Disc blades 3 mm thick and 70 mm in diameter slit scrap cable. They sit on 29.98 mm arbors, clamped endwise by nuts. This part holds neighbouring blades 10 mm apart, face to face; one of the three in each machine stands between a blade and a shaft's shoulder.

The blades' sides are flat out to 60.8 mm diameter. Their edges must stay within 0.2 mm of the middle of the grooves they run over, and errors add up along the stack. Cable passes as close as 32 mm to the arbor's axis and must not rub.

Blades have no key: they are driven through their clamped faces. In a jam one blade may take 32 x 14.2 x 0.88 / 2 = 200 N m. Fitters strip the stack on site by hand. The shed is dry, dusty and unheated. Quantity: 1,500 a year.

This is a plain ring, and its 10 mm length is the size that matters, because every error moves all the blades beyond it.

The outside is 50 mm. That leaves 7 mm to the nearest cable and lets the blades stand out by 10 mm, while the ring still bears well inside their flat sides. The bore is 30.1 mm, looser than a blade's, since a ring need not run true. It slides off easily. Chamfers of 0.5 mm keep burrs off the clamped faces.

Mild steel is strong enough. To hold a blade in a jam by friction at 20 mm mean radius takes 200 / (2 x 0.15 x 0.020) = 33 kN. On the ring's 1,126 mm² that is 30 N/mm², far below the yield of S235. The ring is turned from thick tube, which leaves little to bore out, and blackened.

The model, in build123d:

```python
"""Spacer 10."""

from build123d import *

SMALL_CHAMFER = 0.5
ARBOR_D = 30
RING_PLAY = 0.1
SPACER_D = 50


def tube(outside, bore, length):
    with BuildPart(mode=Mode.PRIVATE) as solid:
        with BuildSketch():
            Circle(outside / 2)
            Circle(bore / 2, mode=Mode.SUBTRACT)
        extrude(amount=length)
    return solid.part


length = 10
d = SPACER_D
outside = d
shaft_d = ARBOR_D
length = length

with BuildPart() as ring:
    add(tube(outside, shaft_d + RING_PLAY, length))
    chamfer(ring.edges().filter_by(GeomType.CIRCLE), SMALL_CHAMFER)

result = ring.part
```
